The forearm of a small robot needs its main member, 4,000 a year. It joins two end collars whose shoulders are 72 mm across and stand 233 mm apart. Each collar has a spigot, 65.88 mm in diameter and 25 mm long, to be bonded in. A 3 mm pin stands 1.2 mm proud of each spigot, 18 mm from the shoulder. The two pins must end up exactly in line, because they set the joints at either end parallel, and they must touch bare metal to earth the arm.

The elbow drive can bend the forearm with 150 N m, and off-centre loads twist it with about 20 N m. Wires run inside; a cable is strapped outside. Weight counts, since the shoulder has to lift it.

A straight member with round ends is plain tube: 6061-T6, 72 mm outside with a 3.5 mm wall, cut to 233 mm. A casting would need a tool and thicker walls.

Both ends are bored to 66 mm, 26 mm deep. That leaves 0.06 mm all round for the glue and 1 mm behind the spigot. The wall there is 3 mm, and 150 N m stresses it by about 14 MPa, so stiffness governs and not strength. In the glue, 20 N m is 606 N over 5,200 mm², or 0.12 MPa. Bending loads it harder: 150 N m over π × 33² mm² pulls with up to 44 N on each millimetre of the rim, which over 25 mm of length is 1.8 MPa. A structural epoxy on clean aluminium carries well over 10 MPa.

To line up the pins I broach one keyway along the whole length instead of making a slot at each end, since two slots could be out of line with each other. It is 2.98 mm wide, so the pins sit tight and touch metal through the glue. It is 1.4 mm deep at the seats, which leaves 1.6 mm of wall.

CAD program (CadQuery, mm):

```python
"""Forearm tube. z = 0 is the joint at the far end of the elbow's collar, 25 mm before its shoulder, so the tube runs from z = 25 to 258. The keyway is at +x."""

import cadquery as cq

UPPER_ARM = 425
FOREARM = 392.2
LEAD_IN = 0.5
PRESS = 0.01


class Small:
    """Sizes of the arm's joints. The tube's length uses only the wrist's port."""

    port = 53.2


SMALL = Small()
WRIST_LIP = 7
FORE_R, FORE_BORE_R, FORE_SEAT_R = 36, 32.5, 33
COLLAR_H = 25
COLLAR_SPIGOT = 25
KEY_D = 3
KEYWAY = 1.4
BEND_PORT = 74
FORE_LENGTH = FOREARM - BEND_PORT - SMALL.port

KEY_HOLE = KEY_D - 2 * PRESS


def collar_seat(bore_r, seat_r, outer_r, at, way):
    deep = at + way * (COLLAR_SPIGOT + 1)
    return [
        (bore_r, deep + way),
        (seat_r, deep),
        (seat_r, at + way * LEAD_IN),
        (seat_r + LEAD_IN, at),
        (outer_r, at),
    ]


FORE_SECTION = collar_seat(FORE_BORE_R, FORE_SEAT_R, FORE_R, COLLAR_H, 1) + collar_seat(FORE_BORE_R, FORE_SEAT_R, FORE_R, FORE_LENGTH - WRIST_LIP, -1)[::-1]

tube = cq.Workplane("XZ").polyline(FORE_SECTION).close().revolve(360, (0, 0, 0), (0, 1, 0))
keyway = cq.Workplane("XY").box(FORE_SEAT_R + KEYWAY, KEY_HOLE, UPPER_ARM, centered=(False, True, False))

result = tube.cut(keyway)
```
